In a small motor that runs both ways, each of two carbon brushes is pressed on a 9 mm commutator by one of these arms, 100,000 a year. Seen along the motor's axis, which is the origin, the arm is fixed to the inner face of a brass leg at x = 13.5 that spans y = -5.6 to -1 and is 5.2 mm high; the brush, 4 mm wide and 5 mm high, lies along the y axis, and its back, at y = 9.5 when new, has a shank 2.48 × 3 and 0.8 long. The arm should press with about 0.85 N at first and still 0.4 N after 3 mm of wear, keep the brush in line as it moves, and stay inside a 15.5 mm radius; a braid carries the current.

The force may fall by only about half over 3 mm of wear, which calls for a soft spring: (0.85 - 0.4) / 3 = 0.15 N/mm. A long thin leaf gives that in little room, so the arm is stamped from phosphor bronze, 0.2 mm thick and 5 mm wide. With a braid for the current, the leaf doesn't heat itself slack.

It lies flat on the brass leg, runs on freely past it, bends round at a 4 mm radius and crosses behind the brush. The rounded corner keeps it inside the 15.5 mm circle.

As the leaf relaxes, root and bow both turn the brush the same way, by about 15° over 3 mm of wear. The root's bending also carries the brush's back about 0.6 mm sideways, which offsets the swing of its face: the face stays within a few tenths of a millimetre of the y axis. A knee of 12° in the free root, at y = 2.3, makes up for the root's bending under load, so that a new brush starts in line.

A leaf formed just as it stands on a new brush would only touch the brush's back and press with no force, where 0.85 N is needed. So its free form, which the program draws, is closed further, by 10° at the knee and 16° at the bow. That brings its window about 5.7 mm nearer the commutator, which gives 5.7 × 0.15 = 0.86 N on a new brush and 2.7 × 0.15 = 0.41 N after 3 mm of wear. The brushes have to be held apart while the commutator goes in between them.

A window, 2.4 × 3 mm, takes the brush's shank. It is 0.08 mm narrower than the shank and bites into it, so the brush needs no other holder.

The part in CadQuery (millimetres):

```python
"""Brush arm. A leaf spring from the brass leg round to the brush, drawn in its free form; a new brush bends it open."""

from math import cos, radians, sin, tan
import cadquery as cq

COMMUTATOR_D = 9
TERMINAL_SPACING = 27.5
TERMINAL_T = 0.5
TERMINAL_LEG = (1, 5.6)
ARM_T, ARM_W, ARM_BEND_R, ARM_TIP = 0.2, 5, 4, 3
ARM_KNEE, ARM_KNEE_Y = 2, 2.3  # a knee in the root offsets its bending, so that the brush stays in line with the magnets
ARM_PRELOAD = (10, 16)  # the free arm is closed so many degrees further at the knee and the bow: 0.85 N on a new brush and 0.4 N after 3 mm of wear
ARM_SPARE = (0.5, 0.4)  # the free bow turns further, so its corner stands so much farther from the knee and from the brush
BRUSH_H = 5
BRUSH_SHANK = (2.4, 3, 0.8)
ARM_X, ARM_Y = (TERMINAL_SPACING - TERMINAL_T) / 2, COMMUTATOR_D / 2 + BRUSH_H


def turned(x, y, angle):
    """The vector (x, y), turned so many degrees about Z."""
    a = radians(angle)
    return cq.Vector(x * cos(a) - y * sin(a), x * sin(a) + y * cos(a), 0)


# The free arm's inner face: its lean past the knee, the dip of its end toward the commutator, and its corners
LEAN, DIP = ARM_KNEE + ARM_PRELOAD[0], sum(ARM_PRELOAD)
KNEE = cq.Vector(ARM_X - ARM_T, ARM_KNEE_Y, 0)
BOW = KNEE + turned(0, ARM_Y - ARM_KNEE_Y + ARM_SPARE[0], LEAN)
WINDOW = BOW + turned(0, ARM_X - ARM_T + ARM_SPARE[1], 90 + DIP)


def outline(*corners):
    """A closed outline; a third number rounds that corner."""
    points = [corner[:2] for corner in corners]
    sketch = cq.Sketch().polygon(points + points[:1])
    for x, y, *radius in corners:
        if radius:
            sketch = sketch.vertices(cq.selectors.NearestToPointSelector((x, y, 0))).fillet(radius[0]).reset()
    return sketch


def arm_corners(depth):
    """Root, knee, bow and tip of a free brush arm, so far out from its inner face."""
    knee = KNEE + cq.Vector(depth, depth * tan(radians(LEAN / 2)), 0)
    bow = BOW + turned(depth, depth * tan(radians((90 + DIP - LEAN) / 2)), LEAN)
    tip = WINDOW + turned(depth, ARM_TIP, 90 + DIP)
    return [(knee.x, -TERMINAL_LEG[1]), (knee.x, knee.y, ARM_BEND_R + depth), (bow.x, bow.y, ARM_BEND_R + depth), (tip.x, tip.y)]


window = (
    cq.Workplane("XY")
    .box(BRUSH_SHANK[0], 4 * ARM_T, BRUSH_SHANK[1])
    .rotate((0, 0, 0), (0, 0, 1), DIP)
    .translate(WINDOW)
)

result = (
    cq.Workplane("XY")
    .placeSketch(outline(*arm_corners(ARM_T), *reversed(arm_corners(0))))
    .extrude(ARM_W / 2, both=True)
    .cut(window)
)
```
